The lower body of our robot is closed by a front and a rear ABS shell, both 3 mm thick. At each seam a rail bonded to the front shell reaches behind the rear one. We need a small catch on the rear shell that stops its edge from gaping, yet lets the shell come away backward once its screws are out.

Radii are from the body's vertical axis. The rear shell's inside, with its glue line, is at 239.4 mm. The rail lies against it and is 2.5 mm thick, so its inner face is at 236.9 mm. Measure along the curve from the rail's free edge: the rear shell is clear beyond it. Nothing else is near.

Allow for a hand pulling one catch with 50 N. Wiping with disinfectant is routine. Each robot has two catches per seam, on two seams: 800 a year.

ABS bonds well to the ABS shell, so the catch needs no screw that would show outside. Its shape is the same all the way through, so it is milled from 8 mm sheet, with both curves in the cut. A laser would melt and char ABS this thick, and the fumes contain hydrogen cyanide. A 3 mm cutter leaves a 1.5 mm radius in the corner between finger and pad, which the program draws sharp. The radius strengthens the finger's root and stays clear of the rail, whose edge is 2 mm from the pad.

A pad, 16 mm long, follows the shell's inside at 239.4 mm. It starts 2 mm past the rail's edge, so the rail never meets it. From there a finger, 3.5 mm thick, reaches 6 mm behind the rail. Its outer face is at 236.4 mm, which leaves 0.5 mm of play for sliding in and out. The tip has a 1.5 mm chamfer to find its way behind the rail.

With 50 N at the very tip, the lever to the pad is 8 mm. The 8 x 3.5 mm section then sees 400 / 16.3 = 25 MPa, below the roughly 40 MPa at which ABS yields.

CAD program (OpenSCAD, mm):

```openscad
// Shell hook. Bonded inside an edge of the rear shell, it tucks behind the front rail. After its four screws, the rear shell springs off backward.

$fn = 1440;

BODY_R = 242.5;
WALL = 3;
BOND = 0.1; // glue line
RAIL_W = 44;

RAIL_BACK = BODY_R - WALL - BOND;
RAIL_T = 2.5;
HOOK_H = 8;
HOOK_T = 3.5;
HOOK_PLAY = 0.5;
HOOK_LAP = 6;
HOOK_PAD = 16;
HOOK_CHAMFER = 1.5;

finger = RAIL_BACK - RAIL_T - HOOK_PLAY;

function degrees(radians) = radians * 180 / PI;
function bearing(across) = degrees((RAIL_W / 2 + across) / RAIL_BACK);
function polar(radius, bearing) = [radius * sin(bearing), -radius * cos(bearing)];

// Points round z from one bearing to another.
function arc(radius, first, last) =
    let (steps = ceil(abs(last - first) * $fn / 360))
    [for (i = [0:steps]) polar(radius, first + (last - first) * i / steps)];

module hook() {
    tip = bearing(-HOOK_LAP);
    step = bearing(2);
    end = bearing(2 + HOOK_PAD);

    linear_extrude(height = HOOK_H)
        polygon(concat(
            [polar(finger - HOOK_CHAMFER, tip)],
            arc(finger, tip + degrees(HOOK_CHAMFER / finger), step),
            arc(RAIL_BACK, step, end),
            arc(finger - HOOK_T, end, tip)
        ));
}

hook();
```
